Background: each arm of a three-pole breaker needs a contact piece that makes and breaks the current.

Requirements:
- It is brazed under the end of a copper arm 5 mm thick. The arm's flat underside runs from 24 to 34 mm from its pivot, and the contact point is at 30.5 mm.
- It meets a fixed tip of 8 x 8 mm. The arm can wander 1.1 mm sideways.
- Up to 2 mm may stand below the arm; a spring follows up wear.
- Contact force is about 17 N.
- It carries 160 A continuously, must not weld on closing, and sees an arc at every opening, up to 35 kA in a fault.
- 600,000 are needed a year, and the contact metal is costly.

Pure silver would carry the current but weld easily. Silver with tin oxide resists welding and keeps a low contact resistance. It is pressed from powder and sintered, which gives the finished block with hardly any waste of silver. Braze wets the tin oxide poorly, though, and the tip could come off the arm. So the face toward the arm must be a layer of fine silver 0.3 mm thick, pressed and sintered as one with the block. It lies within the block's outline, and the program doesn't show it.

The tip is 5 mm wide, the same as the arm, so nothing overhangs the braze. The 8 mm fixed tip leaves 1.5 mm on each side, more than the 1.1 mm of wander, so the full width always lands on it.

Its length is 7 mm, centred on the contact point. It runs from 27 to 34 mm from the pivot, within the arm's flat. The thickness is 1.5 mm, of which the 1.2 mm below the fine silver is the wear stock, and holds the silver to about 52 mm³ a piece. The corners have 0.5 mm radii. How fast it erodes at 35 kA has to be tested.

CAD program (build123d, mm):

```python
"""Moving tip. The origin is the middle of the block, 30.5 along the arm from its pivot;
x runs across the arm, y along it away from the pivot, and z toward the face that is brazed."""

from build123d import *

TIP_T = 1.5
ARM_T = 5


def mirrored(half):
    """The corners of a symmetric outline from those of its right half."""
    return half + [(-x, y, r) for x, y, r in reversed(half)]


CUT = Mode.SUBTRACT


def plate(corners, t, holes=(), plane=Plane.YZ, mode=Mode.ADD):
    """An outline with rounded corners and (centre, diameter) holes, t thick about the plane."""
    with BuildSketch(plane.offset(-t / 2)) as sketch:
        Polygon(*[corner[:2] for corner in corners], align=None)
        for x, y, r in corners:
            if r:
                fillet(sketch.vertices().sort_by_distance((x, y, 0))[0], r)
        for centre, d in holes:
            with Locations(centre):
                Circle(d / 2, mode=CUT)
    extrude(sketch.sketch, t, dir=plane.z_dir, mode=mode)


corners = mirrored([(ARM_T / 2, -3.5, 0.5), (ARM_T / 2, 3.5, 0.5)])
t = TIP_T
holes = ()
plane = Plane.XY

with BuildPart() as piece:
    plate(corners, t, holes, plane)

result = piece.part
```
